Two pinion shafts in a robot's wrist push endwise on their bearings. Something must keep both bearings in their seats, inside a crowded gear room.

Datum: the forearm's centre line; places are given across, then up.
- Bearing centres: (−57.7, −16.5) and (57.7, −16.5). Outer rings are 40 mm across and stand 0.2 mm out of their seats.
- Each seat has four M5 threads on a 52 mm circle, at 0°, 90°, 180° and 270°.
- The pocket's outline is a band round circles of 34 and 35 mm radius at the bearings and 36 mm at the centre.
- Gear hubs 24 mm across pass to both inner rings. At the centre a gear hub 22 mm across ends 4 mm from the outer rings' faces, and its shaft end reaches further in, with a circlip whose ears sweep 18 mm.
- Gear faces turn 10 mm from the outer rings' faces. M5 heads are 5 mm high.
- Thrust: allow 8.4 kN on one bearing, in oil.

1,500 a year.

One plate can hold both bearings, so there is one part to fit instead of two rings. It is flat and needs no machined face: laser cut, tumbled and oiled.

The gears set the thickness. With 5 mm screw heads in a 10 mm space, a 4 mm plate leaves 1 mm of clearance; a 5 mm plate would put the heads against the gears. At 4 mm the steel must be strong. Only four screws hold the plate at each bearing and its rim is free, so it bends most across a line through the bearing's centre, midway between screws. On each side of that line two screws hold 4,200 N at 18.4 mm, and the ring pushes with 4,200 N at 11.5 mm. Counting 17 mm of plate at each end of the line: 4,200 × (18.4 − 11.5) / (2 × 17 × 4² / 6) = 320 MPa. S355 carries that with only a tenth in hand, though toward the middle the plate is wider than 17 mm. Each screw takes 2.1 kN.

The two 32 mm holes overlap each outer ring by 4 mm and clear the 24 mm hubs by the same. A 28 mm hole frees the shaft end. The outline follows the pocket with 1 mm of gap. Since the rings stand 0.2 mm proud, the plate clamps them before it can touch the floor.

The model, in CadQuery:

```python
"""Bearing retainer."""

import math
import cadquery as cq

CLEAR = {3: 3.4, 4: 4.5, 5: 5.5, 6: 6.6, 8: 9, 10: 11, 12: 13.5, 16: 18}


def polar(radius, angle, about=(0, 0)):
    return about[0] + radius * math.cos(math.radians(angle)), about[1] + radius * math.sin(math.radians(angle))


def circle_of(count, diameter, first=0, about=(0, 0)):
    return [polar(diameter / 2, first + 360 * k / count, about) for k in range(count)]


def grown(outline, by):
    return [(u, v, r + by) for u, v, r in outline]


def centres(module, a, b):
    return module * (a + b) / 2


CENTRE_5, OFFSET_5 = 43, 37  # teeth
PINION_ANGLE = 16  # degrees under level, from the forearm's centre line to each pinion shaft
PINION_5_AT, PINION_6_AT = (polar(centres(1.5, CENTRE_5, OFFSET_5), a) for a in (180 + PINION_ANGLE, -PINION_ANGLE))
GEAR_POCKET = [(*PINION_5_AT, 34), (*PINION_6_AT, 35), (0, 0, 36)]
RETAINER_T = 4  # it takes the hypoid pinions' thrust
RETAINER_TAPS = circle_of(4, 52, 0, PINION_5_AT) + circle_of(4, 52, 0, PINION_6_AT)


def corner_arcs(outline):
    """For each corner disc: the angles at which the band meets it and leaves it."""
    leaves = []
    for (u, v, r), (s, t, q) in zip(outline, outline[1:] + outline[:1]):
        leaves.append(math.degrees(math.atan2(t - v, s - u) - math.acos((r - q) / math.hypot(s - u, t - v))))
    return [(leaves[k - 1], leaves[k - 1] + (leaves[k] - leaves[k - 1]) % 360) for k in range(len(outline))]


def sketch_of(outline):
    """The closed wire around an outline."""
    sketch = cq.Workplane("XY")
    for k, ((u, v, r), (start, end)) in enumerate(zip(outline, corner_arcs(outline))):
        first, middle, last = (polar(r, a, (u, v)) for a in (start, (start + end) / 2, end))
        sketch = sketch.lineTo(*first) if k else sketch.moveTo(*first)
        sketch = sketch.threePointArc(middle, last)
    return sketch.close()


RETAINER = grown(GEAR_POCKET, -1)

result = (
    sketch_of(RETAINER)
    .extrude(RETAINER_T)
    .faces(">Z")
    .workplane(origin=(0, 0, 0))
    .hole(28)
    .faces(">Z")
    .workplane(origin=(0, 0, 0))
    .pushPoints([PINION_5_AT, PINION_6_AT])
    .hole(32)
    .faces(">Z")
    .workplane(origin=(0, 0, 0))
    .pushPoints(RETAINER_TAPS)
    .hole(CLEAR[5])
)
```
